- Needed: the spring that shuts the safety latch of a lifting hook, 6,000 a year.
- Datum: the latch's pivot, an M6 screw; x toward the hook's tip, z up.
- The screw passes through a lug 17 mm thick. The latch's ears stand 39 mm apart, which leaves 11 mm on each side of the lug.
- The hook offers a rounded notch of 8 mm radius, centred at x = -7.5, z = -24, to react against.
- The shut latch points 22.6° outward from straight down, and its inner face lies 8 mm outside the line through the pivot. It is a channel, open inward, and narrows from 39 mm inside at the ears to 28 mm at 60 mm from the pivot; its back is whole from 18 to 69 mm from the pivot.
- It swings 65.8° inward and must return unaided.
- Wanted force: 10 to 30 N at the nose, 85 mm from the pivot.
- Rain, -20 to 60 °C.

Two narrow spaces beside a lug call for a double torsion spring: one wire, a coil on each side, a bridge between them that sits in the notch, and two legs under the latch. Stainless 301 needs no plating, and a CNC former winds both coils in one go.

Each coil has 3.6 turns of 2.1 mm wire at 29.3 mm mean diameter and is 10 mm wide, in 11. Opening the latch winds it tighter, and the bore has room to shrink round the screw.

Both coils together give 1.07 N·m per radian. Fitted 46 degrees wound, they press with 0.86 N·m, or 10.1 N at the nose; fully open, about 25 N. The open latch stresses the wire to about 1,150 MPa. Wire over 2 mm is a little weaker, and I allow it 1,155, which leaves next to nothing for coils that bind; so the spring is to be tested with the latch fully open.

Wire of 1.9 mm misses the 10 N wanted. Its coils, as large outside, give 0.71 N·m per radian: fitted 50 degrees wound, they press the nose with only 7.3 N. Meeting 10 N takes 69 degrees, and the open latch would then stress that wire to 1,240 MPa, above the 1,190 I allow it.

CAD program (FreeCAD, mm):

```python
"""Latch spring, drawn as fitted under the shut latch. Free, its legs stand 46 degrees further outward."""

import FreeCAD as App
import Part
from FreeCAD import Vector
from math import acos, atan2, cos, degrees, radians, sin, tan

PIVOT = (38, 201.5)
NOTCH, NOTCH_R = (30.5, 177.5), 8
LATCH_LEAN = 22.6
WEB_Z = 8
WIRE_D, COIL_D, COIL_PITCH, COIL_Y, WIRE_BEND_R = 2.1, 29.3, 2.2, 9.6, 3
COIL, COIL_END, FULL_TURNS, BRIDGE_ANGLE = (38, 195.5), -40, 3, 167
STUB_L, LEG_X, LEG_Y, LEG_PRESS = 8, 60, 9.5, 0.3
LATCH = App.Placement(
    Vector(PIVOT[0] - COIL[0], 0, PIVOT[1] - COIL[1]),
    App.Rotation(Vector(0, 1, 0), 90 - LATCH_LEAN),
)

# the middle of the bridge
bridge = Vector(
    NOTCH[0] - COIL[0] + (NOTCH_R - WIRE_D / 2) * cos(radians(BRIDGE_ANGLE)),
    0,
    NOTCH[1] - COIL[1] + (NOTCH_R - WIRE_D / 2) * sin(radians(BRIDGE_ANGLE)),
)


def bent_wire(start, corner, end):
    """Two straight lengths of wire with a bend at the corner."""
    u = (start - corner).normalize()
    v = (end - corner).normalize()
    half = u.getAngle(v) / 2
    p = corner + u * (WIRE_BEND_R / tan(half))
    q = corner + v * (WIRE_BEND_R / tan(half))
    middle = corner + (u + v).normalize() * (WIRE_BEND_R / sin(half) - WIRE_BEND_R)
    return [
        Part.LineSegment(start, p).toShape(),
        Part.Arc(p, middle, q).toShape(),
        Part.LineSegment(q, end).toShape(),
    ]


def spring_path():
    """The wire from the middle of the bridge, round one coil, to the tip of its leg. The origin lies between the coils, 6 mm below the latch's pivot."""
    first = degrees(atan2(bridge.z, bridge.x) - acos(COIL_D / 2 / bridge.Length))
    turns = FULL_TURNS + (first - COIL_END) % 360 / 360
    step = turns / 10
    arc = Part.makeHelix(COIL_PITCH, step * COIL_PITCH, COIL_D / 2).Edges[0]
    coil = []
    for k in range(10):
        piece = arc.copy()
        piece.Placement = App.Placement(
            Vector(0, COIL_Y + k * step * COIL_PITCH, 0),
            App.Rotation(Vector(1, 0, 0), -90) * App.Rotation(Vector(0, 0, 1), 360 * k * step - first),
        )
        coil.append(piece)
    start, end = coil[0].Vertexes[0].Point, coil[-1].Vertexes[-1].Point
    knee = end + Vector(sin(radians(COIL_END)), 0, -cos(radians(COIL_END))) * STUB_L
    tip = LATCH.multVec(Vector(LEG_X, LEG_Y, WEB_Z - WIRE_D / 2 + LEG_PRESS))
    tail = bent_wire(bridge, bridge + Vector(0, COIL_Y, 0), start)
    leg = bent_wire(end, knee, tip)
    return Part.Wire(tail + coil + leg)


path = spring_path()
profile = Part.Wire(Part.Circle(bridge, Vector(0, 1, 0), WIRE_D / 2).toShape())
half_spring = path.makePipeShell([profile], True, False)
spring = half_spring.fuse(half_spring.mirror(Vector(0, 0, 0), Vector(0, 1, 0))).removeSplitter()

result = spring
Part.show(result)
```
